Each slotted sensor on a linear slide stands on a small carrier that the user can shift and lock. Datum: the sensor's seat and slot centre; sideways is positive toward the slide.
- Sensor: two M3 screws at ±9.5 mm, entering by 3 mm; foot 25.4 mm wide, 7.5 mm along the slide.
- Ledge: top 3.5 mm below the seat, 4 mm thick, from +5.3 mm to a wall at +12.8 mm.
- Rim under the ledge's outer edge: from +5.3 to +7.8 mm, hanging 3 mm.
- It slides on from the ledge's end; locking is by a straight key from the negative side, with the slide mounted on its bed.
- The bed lies 30.5 mm below the seat.
- Load: a plug pushed on and pulled off by hand.
- Three to a slide, 1,800 a year.

The ledge offers a rim to grip, so the clamp hooks behind it. An M3 set screw from the open side presses on the rim's outer face, 9 mm below the seat, and pulls the hook against its inner face.

The outline is 25 × 18 mm and 7.3 mm thick, milled with its throat from 6061-T6 flat bar in one set-up. The throat is 4.2 mm wide for a 2.5 mm rim, and the hook stays 0.5 mm under the ledge, so the unlocked clamp slides freely. The throat's corners have a 1.8 mm radius, which suits a cutter and avoids a sharp root.

The upper jaw fills the 3.5 mm over the ledge and takes one sensor screw right through; the other enters a blind thread. The first 9 mm of the set screw's hole are drilled clear, so only the inner 7.1 mm is threaded.

CAD program (build123d, mm):

```python
"""Sensor clamp. Slides along the ledge; a set screw from the open side squeezes the rim against the hook. The sensor sits on its top, at z = 0."""

import math
from build123d import *

THREADS = {2.5: (0.45, 2.05, 2.9, 5), 3: (0.5, 2.5, 3.4, 6), 4: (0.7, 3.3, 4.5, 7.5)}
RUN_OUT = 3  # pitches drilled beyond a blind thread
DRILL_POINT = 140
MOUTH = 0.3  # lead-in of holes
BASE_W = 62
STRIP_T = 3
LEDGE_W, LEDGE_T = 7.5, 4
RIM_T, RIM_H = 2.5, 3  # hangs from the ledge's edge; the sensor clamps grip it
SENSOR_Y = -46.8
SENSOR_SCREWS = 19
CLAMP_BACK, CLAMP_FRONT, CLAMP_W, CLAMP_H = 4.3, 3, 25, 18
JAW_T, CLAMP_THREAD = 3.5, 4.5  # upper jaw of a sensor clamp
HOOK_PLAY, THROAT_W, THROAT_R = 0.5, 4.2, 1.8  # its hook stays so far under the ledge; the throat takes the rim
GRUB_SINK = 9
LEDGE_EDGE = -BASE_W / 2 - STRIP_T - LEDGE_W - SENSOR_Y  # from the sensor's slot
GRUB_Z = -JAW_T - LEDGE_T - RIM_H / 2


def row(count, pitch, middle=0):
    return [middle + (i - (count - 1) / 2) * pitch for i in range(count)]


SENSOR_HOLES = [(0, y) for y in row(2, SENSOR_SCREWS)]
PX = (1, 0, 0)
PY = (0, 1, 0)
NY = (0, -1, 0)
PZ = (0, 0, 1)
HANGING = (Align.CENTER, Align.CENTER, Align.MAX)


def on(normal, level, points):
    """Places on the face at that level, z pointing along its normal; points give the two other coordinates."""
    k = [abs(v) for v in normal].index(1)
    return [Plane((*p[:k], level, *p[k:]), x_dir=PY if k == 0 else PX, z_dir=normal).location for p in points]


def hole(d, depth, mouth=MOUTH, point=False):
    """A hole at each current place, with its lead-in."""
    Cylinder(d / 2, depth, align=HANGING, mode=Mode.SUBTRACT)
    if mouth:
        Cone(d / 2, d / 2 + mouth, mouth, align=HANGING, mode=Mode.SUBTRACT)
    if point:
        with Locations((0, 0, -depth)):
            Cone(0, d / 2, d / 2 / math.tan(math.radians(DRILL_POINT / 2)), align=HANGING, mode=Mode.SUBTRACT)


def blind_thread(size, depth):
    pitch, core = THREADS[size][:2]
    hole(size, depth)
    hole(core, depth + RUN_OUT * pitch, 0, point=True)


def corners(sketch, test):
    return [v for v in sketch.vertices() if test(v.X, v.Y)]


def near(a, b):
    return abs(a - b) < 1e-3


def clamp_section():
    """The upper jaw lies on the ledge, and the hook stands behind its rim."""
    hook, under = LEDGE_EDGE + RIM_T, -JAW_T - LEDGE_T
    root, floor = hook - THROAT_W, under - RIM_H - THROAT_R
    with BuildSketch() as section:
        Rectangle(CLAMP_W, CLAMP_H, align=(Align.CENTER, Align.MAX))
        with Locations((root, -JAW_T)):
            Rectangle(CLAMP_W, LEDGE_T + HOOK_PLAY, align=(Align.MIN, Align.MAX), mode=Mode.SUBTRACT)
            Rectangle(THROAT_W, -JAW_T - floor, align=(Align.MIN, Align.MAX), mode=Mode.SUBTRACT)
        fillet(corners(section, lambda y, z: near(z, floor) or near(y, root) and near(z, -JAW_T)), THROAT_R)
    return section.sketch


GRUB_THREAD = CLAMP_W / 2 + LEDGE_EDGE + RIM_T - THROAT_W  # from the outer end to the throat

with BuildPart() as clamp:
    extrude(Plane.YZ.offset(-CLAMP_BACK) * clamp_section(), amount=CLAMP_BACK + CLAMP_FRONT)
    with Locations(*on(PZ, 0, SENSOR_HOLES[:1])):
        blind_thread(3, CLAMP_THREAD)
    with Locations(*on(PZ, 0, SENSOR_HOLES[1:])):
        hole(3, JAW_T)
    with Locations(*on(NY, -CLAMP_W / 2, [(0, GRUB_Z)])):
        hole(3, GRUB_THREAD + THROAT_W / 2, 0)
        hole(THREADS[3][2], GRUB_SINK, point=True)

result = clamp.part
```
